Front shell for the controls of a bench press, 2,000 a year. It takes no pressing load.

Datum: middle of its front face, at deck level; y back. The deck is 230 mm wide and ends at y 147.
- A column with springs, 60 mm wide overall, stands in the middle. Partitions shut off the space round it, 71.4 mm apart over their outer faces. Leads to the moving head pass forward there, from about 50 mm up.
- Left of the column goes a controller: cut-out 57 × 73 mm, bezel 61 × 77 mm, 50 mm deep. Right of it, a mains switch: cut-out 22 × 28 mm. Both must be readable by someone standing.
- M4 threads in the deck at (±75, 8.5).
- A rear cover brings both side walls, 224.6 mm apart outside, slides in from behind, and is screwed to the shell near the top at x ±75 with M4 screws.
- An M4 earth stud is needed.

With the side walls on the rear cover, front, sloping desk and top can be one strip of 1.2 mm DC01 sheet, laser-cut, folded and powder coated.

It is 228 mm wide and 254 mm high. The front rises 138 mm, then the desk leans back at 56° from the horizontal, so the display faces a standing user. The desk is 139 mm long and holds the 77 mm bezel with room to spare.

A slot 72 mm wide splits the shell into two towers and clears the partitions by 0.3 mm a side. It starts 47 mm up: the strip below joins the towers and lets the leads pass over it.

Rims 10 mm deep fold round both sides, mitred at the bends. The cover's walls slide under them with 0.5 mm of play, so the walls' cut edges are hidden. A lip at the foot has 5.5 mm holes, for lining up on the deck. A lip at the top rear takes two clinch nuts and the earth stud.

CAD program (FreeCAD, mm):

```python
"""Housing. Front, desk and top in one sheet, with a rim folded round both sides."""

from math import atan2, degrees, radians, sqrt, tan

import FreeCAD as App
import Part
from FreeCAD import Vector

SEAM = 0.3
FLOAT_D = 5.5  # holes that leave room to line up the housing
SHEET_T = 1.2
BEND = 2 * SHEET_T
CASE_W, CASE_L, CASE_H, CASE_KNEE, CASE_TOP = 228, 147, 254, 138, 70
SLOT_W = 72
SLOT_H = 47
RIM = 10
LIP = 16
TOWER_X = (CASE_W + SLOT_W) / 4
PANEL_UP = 68
PANEL_CUT = (57, 73)
SWITCH_UP, SWITCH_CUT = 79, (22, 28)  # standard cut-out of a two-pole 25 x 31 rocker
LIP_HOLE, CLINCH_D, STUD_D = 8.5, 5.4, 4  # M4 clinch nuts and earth studs
SHELL_EARTH_X = 55


def slope(low, high):
    return degrees(atan2(high[1] - low[1], high[0] - low[0]))


CASE_SIDE = [(0, 0), (0, CASE_KNEE), (CASE_L - CASE_TOP, CASE_H), (CASE_L, CASE_H)]
CASE_SLOPE = slope(*CASE_SIDE[1:3])
DESK = App.Placement(Vector(0, 0, CASE_KNEE), App.Rotation(Vector(1, 0, 0), CASE_SLOPE))
SHELL_FEET = [(x, LIP_HOLE) for x in (-TOWER_X, TOWER_X)]
COVER_SCREWS = [(s * TOWER_X, CASE_H - LIP_HOLE) for s in (-1, 1)]


def along_x(shape, points):
    """Picks the edges centred on the given points of the YZ plane."""
    return [
        e for e in shape.Edges
        if any((e.CenterOfMass - Vector(0, *p)).Length < 0.01 for p in points)
    ]


def flange(at, out, to, length, depth, t=SHEET_T, r=SHEET_T, mitres=(0, 0)):
    """A square bend and its wall. It leaves the outer face at `at`, heading `out`, and turns toward `to`."""
    axis, half = out.cross(to), length / 2
    low, high = ((depth - r - t) * tan(radians(m)) for m in mitres)
    c = sqrt(0.5)

    def point(x, y, z):
        return at + out * x + to * y + axis * z

    a, b = point(0, 0, -half), point(r + t, r + t, -half)
    d, e = point(r, r + t, -half), point(0, t, -half)
    profile = Part.Wire([
        Part.Arc(a, point((r + t) * c, (r + t) * (1 - c), -half), b).toShape(),
        Part.LineSegment(b, d).toShape(),
        Part.Arc(d, point(r * c, r + t - r * c, -half), e).toShape(),
        Part.LineSegment(e, a).toShape(),
    ])
    bend = Part.Face(profile).extrude(axis * length)

    outline = [(r + t, -half), (depth, low - half), (depth, half - high), (r + t, half)]
    points = [point(r, y, z) for y, z in outline]
    wall = Part.Face(Part.makePolygon(points + points[:1])).extrude(out * t)
    return bend.fuse(wall)


flat, turns = CASE_W - 2 * BEND, (90, 90 - CASE_SLOPE, CASE_SLOPE, 90)
mitres = (0, turns[1] / 2, turns[2] / 2, 0)

# the sheet, bent along its outer and inner corners
outer = CASE_SIDE[:3] + [(CASE_L - SHEET_T, CASE_H)]
inner = [
    (SHEET_T, SHEET_T),
    (SHEET_T, CASE_KNEE - SHEET_T * tan(radians(turns[1] / 2))),
    (CASE_L - CASE_TOP + SHEET_T * tan(radians(turns[2] / 2)), CASE_H - SHEET_T),
    (CASE_L - 2 * SHEET_T, CASE_H - SHEET_T),
]
side = (
    [(LIP, 0), *outer, (CASE_L - SHEET_T, CASE_H - LIP)]
    + [(CASE_L - 2 * SHEET_T, CASE_H - LIP), *reversed(inner), (LIP, SHEET_T)]
)
points = [Vector(-flat / 2, *p) for p in side]
shell = Part.Face(Part.makePolygon(points + points[:1])).extrude(Vector(flat, 0, 0))
shell = shell.makeFillet(BEND, along_x(shell, outer))
shell = shell.makeFillet(SHEET_T, along_x(shell, inner))

# the rim
corners = [Vector(0, *p) for p in outer]
rim = []
for k in range(3):
    along = (corners[k + 1] - corners[k]).normalize()
    start = corners[k] + along * (BEND * tan(radians(turns[k] / 2)) + SEAM)
    end = corners[k + 1] - along * (BEND * tan(radians(turns[k + 1] / 2)) + SEAM)
    for s in (-1, 1):
        at = (start + end) * 0.5 + Vector(s * flat / 2, 0, 0)
        rim.append(
            flange(
                at,
                Vector(s, 0, 0),
                Vector(0, along.z, -along.y),
                (end - start).Length,
                RIM,
                mitres=mitres[k:k + 2][::s],
            )
        )
shell = shell.multiFuse(rim)

# the slot between the towers, and the relief at the top rear corners
shell = shell.cut(
    Part.makeBox(SLOT_W, 3 * CASE_L, CASE_H, Vector(-SLOT_W / 2, -1.5 * CASE_L, SLOT_H))
)
for s in (-1, 1):
    corner = Vector(s * flat / 2 - BEND, CASE_L - SHEET_T - BEND, CASE_H - 1.5 * LIP)
    shell = shell.cut(Part.makeBox(2 * BEND, 2 * BEND, 3 * LIP, corner))

# panel and switch cut-outs in the desk
for x, y, (w, h) in ((-TOWER_X, PANEL_UP, PANEL_CUT), (TOWER_X, SWITCH_UP, SWITCH_CUT)):
    opening = Part.makeBox(w, h, SHEET_T, Vector(x - w / 2, y - h / 2, -SHEET_T))
    opening.Placement = DESK
    shell = shell.cut(opening)

# holes in the bottom and rear lips
for x, y in SHELL_FEET:
    shell = shell.cut(Part.makeCylinder(FLOAT_D / 2, SHEET_T, Vector(x, y, 0)))
rear = [(x, z, CLINCH_D) for x, z in COVER_SCREWS] + [(SHELL_EARTH_X, CASE_H - LIP_HOLE, STUD_D)]
for x, z, d in rear:
    shell = shell.cut(
        Part.makeCylinder(d / 2, SHEET_T, Vector(x, CASE_L - BEND, z), Vector(0, 1, 0))
    )

result = shell.removeSplitter()
Part.show(result)
```
